- Needed: the removable cover that closes the floor and both sides of a busway tap-off box, so that a fitter can reach fuses and terminals from below and from the side.
- Datum: middle of the box at its lower edge; x right, y back, z up.
- The box's frame has side flanges with outer faces at x ±95, and front and rear walls with inner faces at y ±101.5. Beyond y ±87.5 the flanges, 1.5 mm thick, reach down to z 0, where a fold would strike them; nearer the middle they stop at z 8 or higher. Its roof is at z 108.
- Eight M5 nuts sit in those flanges, at y ±91.5, z 20 and 88.
- Three steel hooks are welded to the floor's inside, with their uprights near x −16.5 and −70.75 at y −89.2, and x 66 at y −80.5. Each needs about 19 × 18 mm of flat floor.
- An M6 earth stud stands on the floor at x 78, y −55.
- Dry indoor air; IP20; 3,000 a year.

The hooks are welded on and the cover must be earthed, so it is steel: 1.5 mm DC01, laser-cut and folded into a U. Two bends give floor and sides in one piece, and the sides slip over the frame with 0.3 mm of play on each.

The floor is 201 mm long between walls 203 mm apart, so it enters with 1 mm at either end. The sides stop at z 106, 2 mm under the roof's level. Floor and sides meet only over the middle 172 mm. Beyond that the sides run down past the floor as four feet, 3 mm lower than its underside.

The screw holes are 6.4 mm for M5, which gives 0.7 mm all round to take up folding errors between two bent pieces. The earth stud is pressed into a 6 mm hole. Its seat and the screw seats are masked from the powder.

CAD program (OpenSCAD, mm):

```openscad
// Pan.

$fn = 96;

WIDTH = 190;
DEPTH = 206;
HEIGHT = 108;
SHEET = 1.5;
SIDES = [-1, 1];
SIDE = WIDTH / 2;
END = DEPTH / 2;
FOOT_H = 3;
FOOT_Y = 87.5;
CASE_SCREWS = [for (s = SIDES, z = [20, HEIGHT - 20]) [s * (END - 11.5), z]];
PAN_GAP = 0.3;
PAN_EARTH_AT = [78, -55];

side = SIDE + PAN_GAP + SHEET;
end = END - SHEET - 0.3;
top = HEIGHT - 2;
eps = 0.01;

// A rectangle centred on the origin, with this corner radius.
module rounded(size, r) {
    offset(r = r) square([size[0] - 2 * r, size[1] - 2 * r], center = true);
}

// The section of the folded sheet, filled up to z1, inset from its outside.
module trough(inset, z1) {
    bend = 2 * SHEET;
    w = side - inset;
    hull() {
        for (s = SIDES)
            translate([s * (side - bend), FOOT_H + bend]) circle(r = bend - inset);
        translate([-w, z1 - 1]) square([2 * w, 1]);
    }
}

module folded() {
    rotate([90, 0, 0])
        linear_extrude(2 * (FOOT_Y - SHEET), center = true)
            difference() {
                trough(0, top);
                trough(SHEET, top + 1);
            }
}

// Side sheet with its feet, open between them for the fold.
module side_sheet() {
    translate([side - SHEET, 0, 0])
        rotate([90, 0, 90])
            linear_extrude(SHEET)
                difference() {
                    translate([0, top / 2]) rounded([2 * end, top], 5);
                    translate([-FOOT_Y, -eps])
                        square([2 * FOOT_Y, FOOT_H + 3 * SHEET + eps]);
                }
}

difference() {
    union() {
        folded();
        translate([0, 0, FOOT_H])
            linear_extrude(SHEET) rounded([WIDTH - 13, 2 * end - 1.4], 1.5); // floor
        side_sheet();
        mirror([1, 0, 0]) side_sheet();
    }

    for (place = CASE_SCREWS)
        translate([0, place[0], place[1]])
            rotate([90, 0, 90])
                cylinder(d = 6.4, h = 2 * side + 2, center = true);

    translate([PAN_EARTH_AT[0], PAN_EARTH_AT[1], FOOT_H - eps])
        cylinder(d = 6, h = SHEET + 2 * eps);
}
```
